A parcel drone's arms are held between two level decks, and this is the upper one. Positions in mm from the craft's centre, x right, y aft.
- Arm roots on the four diagonals: M3 bolts 115.5 and 144.5 out, 14 to either side. Each arm pushes or pulls the deck in its plane with 720 N.
- More M3 bolts: (±90.7, ±27), (±106.7, ±27), (±27, ±100), (±31, ±124).
- Six ribs stand below, 6.35 thick, each with a centred tab 10 long and 1.7 high: at x = ±90.7 and ±106.7 running fore and aft, at y = ±100 running across.
- A battery, 136 × 182, lifts out through the middle.
- Radios: M3 at (±99, ±15) and (±15, -126).
- Leads pass at (±94, -54) and (±46, -108) in grommets for 12 mm holes; battery leads pass round (0, 134).
- Forward of y = -140 stays open for leads.
- Salt air. 100 a year.

The arms load the deck in its own plane, so a flat sheet does the job. I cut it from 1.9 mm 6061-T6 and anodise it against salt. At an arm's outer bolts some 40 mm of width remains between and beside the holes, or 76 mm². The full 720 N would give 9 MPa there.

The battery window is 144 × 184 mm with 14 mm corners. It leaves a ring whose sides are 44 mm wide, or 31 mm at their middle, where two rib slots cross, and the arms' forces run round through that ring. They also bend it, and this governs, not the bolts. At worst one arm pushes while its neighbours pull, and 720 / √2 = 509 N shears across the middle of each side. Near the window's corners, 65 mm from the middle of the front and rear sides, that makes 33 N·m on a strip 35 mm wide (1.9 × 35² / 6 = 388 mm³), or 85 MPa. 6061-T6 yields at 240 MPa or more, so the sheet holds.

Rib slots are 10.3 × 6.65 mm, 0.3 mm over the tabs. The tabs end 0.2 mm below the top face, so none stands proud under the radios. Bolt holes are 3.4 mm. The battery leads get a 44 × 20 mm window with round corners, which takes rubber edging. The front is cut straight at y = -133 mm, clear of the open zone.

CAD program (CadQuery, mm):

```python
"""Upper plate."""

import math
import cadquery as cq

ARM_Z = 467
ARM_ANGLES = [-135, -45, 45, 135]
CLEAR = {2: 2.4, 2.5: 2.9, 3: 3.4, 4: 4.5}
PLATE_T, FRAME_GAP = 1.9, 39
DECK_Z = ARM_Z - FRAME_GAP / 2
UPPER_OUTLINE, UPPER_NOSE = [(24, 152), (60, 126), (92, 118), (118, 92), (116, 40)], -133
STANDOFF_AT = (31, 124)
WEB_T = 6.35
WEB_BOLT = 27
WEB_TAB = (10, 1.7)
END_WEB_Y = 100
HARNESS_SLOT = (46, 106)
MAIN_WINDOW = (44, 20, 8)
SMALL_HOLE = 12  # takes a grommet
BATTERY = (136, 182, 80)
GNSS_Y = -126
LINK_X = 99
FUSE_Y = 160
MODULE_PITCH = 30
ROOT_START = 112
ROOT_END = 148
ROOT_POST = 7
ROOT_BOLTS = [(x, y) for x in (ROOT_START + ROOT_POST / 2, ROOT_END - ROOT_POST / 2) for y in (-14, 14)]
LEG_SPLAY = 20
SKID_X = 255
FOOT_D = 38
SKID_Z = FOOT_D / 2
LEG_TOP = (DECK_Z - PLATE_T - SKID_Z) / math.cos(math.radians(LEG_SPLAY))  # from the skid's axis to the lower plate, along the leg
CUP_SCREWS = [(x, y) for x in (-9, 7) for y in (-WEB_BOLT, WEB_BOLT)]
ROD_AT = (94, -54)


def sind(a):
    return math.sin(math.radians(a))


def cosd(a):
    return math.cos(math.radians(a))


def quad(x, y):
    return [(-x, -y), (x, -y), (x, y), (-x, y)]


def all_round(quarter):
    """A whole outline, anticlockwise, from the corners of one quarter listed from nose to beam."""
    right = [(x, -y) for x, y in quarter] + quarter[::-1]
    return right + [(-x, y) for x, y in right[::-1]]


def both(v):
    return (-v, v)


LEG_X = SKID_X - LEG_TOP * sind(LEG_SPLAY)  # where a leg's axis meets the lower plate
ROOT_HOLES = [(x * cosd(a) - y * sind(a), x * sind(a) + y * cosd(a)) for a in ARM_ANGLES for x, y in ROOT_BOLTS]
STANDOFF_HOLES = quad(*STANDOFF_AT)
END_WEB_HOLES = quad(WEB_BOLT, END_WEB_Y)
CUP_HOLES = [(s * (LEG_X + x), y) for s in (-1, 1) for x, y in CUP_SCREWS]
SIDE_WEBS = [(x, 0) for x, y in CUP_HOLES if y > 0]
END_WEBS = [(0, y) for y in both(END_WEB_Y)]
GNSS_HOLES, LINK_HOLES = [(x, GNSS_Y) for x in both(MODULE_PITCH / 2)], [(x, y) for x in both(LINK_X) for y in both(MODULE_PITCH / 2)]
ROD_HOLES = [(x, ROD_AT[1]) for x in both(ROD_AT[0])]
UPPER_WINDOWS = [(x, -HARNESS_SLOT[1] - 2) for x in both(HARNESS_SLOT[0])]
MAIN_WINDOW_AT = (0, FUSE_Y - 26)


def windows(points, length, width, r):
    """Cutters for round-cornered windows through the plate."""
    return (
        cq.Workplane("XY", origin=(0, 0, -1))
        .pushPoints(points)
        .rect(length, width)
        .extrude(PLATE_T + 2)
        .edges("|Z")
        .fillet(r)
    )


TAB_L, TAB_W = WEB_TAB[0] + 0.3, WEB_T + 0.3

plate = (
    cq.Workplane("XY")
    .polyline(all_round(UPPER_OUTLINE))
    .close()
    .extrude(PLATE_T)
    .edges("|Z")
    .fillet(6)
    .cut(cq.Workplane("XY", origin=(0, UPPER_NOSE - 50, 0)).box(300, 100, 10))
    .cut(windows([(0, 0)], BATTERY[0] + 8, BATTERY[1] + 2, 14))
    .cut(windows(SIDE_WEBS, TAB_W, TAB_L, 0.3))
    .cut(windows(END_WEBS, TAB_L, TAB_W, 0.3))
    .cut(windows([MAIN_WINDOW_AT], *MAIN_WINDOW))
)

result = (
    plate.faces(">Z")
    .workplane(origin=(0, 0, 0))
    .pushPoints(ROOT_HOLES + STANDOFF_HOLES + CUP_HOLES + END_WEB_HOLES + GNSS_HOLES + LINK_HOLES)
    .hole(CLEAR[3])
    .faces(">Z")
    .workplane(origin=(0, 0, 0))
    .pushPoints(ROD_HOLES + UPPER_WINDOWS)
    .hole(SMALL_HOLE)
)
```
